Design the disc that chops an encoder's light into 600 pulses a turn plus one index pulse, at up to 4,000 rpm. It sits on a 10.03 neck, clamped between a 26 hub and a 25.5 ring, and must be trued by a few hundredths before bonding. The fixed mask has gratings from radius 16.5 to 17.7 and an index window from 15.1 to 15.8; mask and detector leave 0.65 between them, with the disc to run 0.15 from the mask. Posts stand at radius 18.97. We make 50,000 a year and have no etching line.

Stainless foil 0.1 thick suits the narrow space and won't shatter as glass can. With no etching line, a fine laser cuts the slits from levelled foil, one stroke for each slit of the track, and electropolishing cleans them.

The track runs from radius 16.3 to 17.9, 0.2 past the gratings at each end, so small radial errors don't change the light. Pitch at its middle is 2π × 17.1 / 600 = 0.179, so 0.09 slits leave equal webs. At the inner end the webs narrow to 0.08.

One index slit, 0.16 wide, spans 14.9 to 16 and keeps 0.3 of metal to the track. A 0.6 rim outside the slits ties the webs together and brings the disc to 37, with 0.47 to the posts. The 10.1 bore leaves 0.035 each way for truing.

CAD program (CadQuery, mm):

```python
"""Code disc."""

import cadquery as cq

PULSES = 600
FOIL = 0.1
DISC_D, DISC_BORE = 37, 10.1  # the neck pilots it; the last 0.035 is trued on the running spindle
TRACK, SLIT_W = (16.3, 17.9), 0.09
INDEX, INDEX_W = (14.9, 16), 0.16

disc = (
    cq.Workplane("XY")
    .circle(DISC_D / 2)
    .circle(DISC_BORE / 2)
    .polarArray(sum(TRACK) / 2, 0, 360, PULSES)
    .rect(TRACK[1] - TRACK[0], SLIT_W)
    .pushPoints([(sum(INDEX) / 2, 0)])
    .rect(INDEX[1] - INDEX[0], INDEX_W)
    .extrude(FOIL)
)

result = disc
```
